Two of these close a passive linear guide, one at each end, 400 a year in all. The base is a channel 65 mm wide and 41 mm high, with M4 threads 27 mm either side of its centreline, 10 and 34 mm above its underside. A cover 46 mm wide, with an arched top 64 mm high, rests on the plates at 60 mm; its M3 screws are at ±10 mm, 7 mm inside the base's end. The plates also hold the carriage's end stops: two 12 mm buffers with 6 mm M4 studs at ±7.5 mm, 43 mm high, whose seats must be 2 mm inside the base's end. At the rear end, 30 mm hexagon pillars with the same studs take these seats and carry the buffers. The carriage's deck is 51 mm high. If the drive fails, a 40 kg bridge arrives at 1 m/s, and these stops take a share of its 20 J after others have begun to yield.

Closing the end, carrying the cover and holding the stops all meet within a few millimetres, so I make them one piece, milled from both sides in 6061-T6, tumbled and anodised. The cover's two threads are drilled and tapped from above, in a third clamping. It is symmetrical, and the same plate serves both ends.

The plate is 5 mm thick and follows the outline of base and cover. Behind the buffers a boss adds 2 mm. This sets their seats and makes the thread 6.6 mm long, enough for the whole 6 mm stud.

Higher up, a second boss reaches 12 mm inwards and carries the cover on its flat top. It is 36 mm wide, which fits between the cover's sides, and 8 mm thick, with an M3 thread right through. Its underside is at 52 mm, so the carriage's deck can slip 1 mm beneath it when the buffers are squashed.

Four M4 screws hold the plate to the base. The outer face has a panel sunk 0.4 mm.

The model, in OpenSCAD:

```openscad
// Support end plate.

$fn = 96;
eps = 0.01;

w = 65;
wall_h = 41;
crown = 64;
pad = 60;
cover_w = 46;
drop = 2.5;
cover_x = 10;
cover_y = 7;
end_x = 27;
end_z = [10, 34];
plate_t = 5;
buffer = [7.5, 43];
panel = [3, 10, 0.4];  // inset, low, depth
boss_w = 36;
buffer_boss = [36, 2];  // low, high
cover_boss = [52, 12];
clear_4 = 4.5;  // ISO 273 medium
both = [-1, 1];

arch_r = (pow(cover_w, 2) / 4 + pow(drop, 2)) / (2 * drop);

module rounded(radius) {
    offset(r = radius) offset(delta = -radius) children();
}

// All that lies under a cover's top, down to low, and inset from its top and sides.
module arch(low, inset = 0, radius = 1) {
    half = cover_w / 2 - inset;
    rounded(radius)
        intersection() {
            translate([-half, low]) square([2 * half, crown]);
            translate([0, crown - inset - arch_r]) circle(arch_r, $fn = 720);
        }
}

// Base and cover as one outline.
module end_outline() {
    offset(r = -3.2) offset(delta = 3.2) {
        rounded(1) translate([-w / 2, 0]) square([w, wall_h]);
        arch(wall_h - 5, radius = 2.5);
    }
}

// Its top follows the plate's arch.
module support_panel() {
    arch(panel[1], panel[0], 3.5);
}

module support_boss(low) {
    rounded(2) translate([-boss_w / 2, low]) square([boss_w, pad - low]);
}

module support_plate_holes() {
    // base
    for (s = both, z = end_z)
        translate([s * end_x, eps, z])
            rotate([90, 0, 0]) cylinder(d = clear_4, h = plate_t + 2 * eps);

    // buffers
    for (s = both)
        translate([s * buffer[0], buffer_boss[1] + eps, buffer[1]])
            rotate([90, 0, 0]) cylinder(d = 4, h = buffer_boss[1] + plate_t + 2 * eps);

    // cover
    for (s = both)
        translate([s * cover_x, cover_y, cover_boss[0] - eps])
            cylinder(d = 3, h = pad - cover_boss[0] + 2 * eps);
}

difference() {
    rotate([90, 0, 0]) {
        linear_extrude(plate_t) end_outline();
        for (boss = [buffer_boss, cover_boss])
            translate([0, 0, -boss[1]])
                linear_extrude(boss[1] + eps) support_boss(boss[0]);
    }
    rotate([90, 0, 0])
        translate([0, 0, plate_t - panel[2]])
            linear_extrude(panel[2] + eps) support_panel();
    support_plate_holes();
}
```
